An induction coil hangs at rest inside a turning roller on a tube, 17 kg together, and one of these arms holds each end of that tube. A fixed 25 mm round stay, tapped M10 in its end, stands 133 mm from the tube's axis at the same height; the stay's end and the tube's shoulder lie in one plane, beyond which the tube's 28 mm end runs on for 16 mm, with a flat on its underside centred 6 mm out. The roller's journal turns 6 mm inside that plane, a cabinet rail passes 25 mm outside it, and 240 arms are needed a year.

Stay and tube end in the same plane, so a flat plate can join them without a bend or a step. It is laser-cut from 12 mm S235, bored 28 mm for the tube, drilled 11 mm for the M10 screw and zinc-plated.

The thickness has two limits. With a 10 mm screw head the arm stands out 22 mm, inside the 25 mm allowed. And the M6 locking screw, tapped into the edge from below, needs metal on both sides: centred in 12 mm it has 3 mm on each, and it meets the tube's flat.

Half the weight, 17 × 9.81 / 2 = 83 N, acts 133 mm from the stay: 11 N m. Friction under one M10 screw holds that: 20 kN × 0.15 × 9 mm = 27 N m.

The outline narrows from a 25 mm radius round the tube to 14 mm at the stay. The large end leaves an 11 mm wall for the M6 thread; the small one covers the whole end of the stay.

CAD program (CadQuery, mm):

```python
"""Coil arm. The tube's axis is z, the stay lies toward -x, and +y points down."""

import math
import cadquery as cq


def polar(radius, degrees, centre=(0, 0)):
    return centre[0] + radius * math.cos(math.radians(degrees)), centre[1] + radius * math.sin(math.radians(degrees))


CLEAR = {3: 3.4, 4: 4.5, 5: 5.5, 6: 6.6, 8: 9, 10: 11, 12: 13.5}
HOT = (-535, 930)
COIL_END_D = 28
COIL_STAY = (HOT[0] - 133, HOT[1])

reach = COIL_STAY[0] - HOT[0]
tangent = math.degrees(math.acos((25 - 14) / reach))  # where the straight sides meet both round ends

arm = (
    cq.Workplane("XY")
    .moveTo(*polar(25, -tangent))
    .threePointArc((25, 0), polar(25, tangent))
    .lineTo(*polar(14, tangent, (reach, 0)))
    .threePointArc((reach - 14, 0), polar(14, -tangent, (reach, 0)))
    .close()
    .extrude(12)
)
arm = arm.cut(cq.Workplane("XY").circle(COIL_END_D / 2).extrude(12))
arm = arm.cut(cq.Workplane("XY").center(reach, 0).circle(CLEAR[10] / 2).extrude(12))
arm = arm.cut(cq.Workplane("XZ", origin=(0, 0, 6)).circle(6 / 2).extrude(-30))

result = arm
```
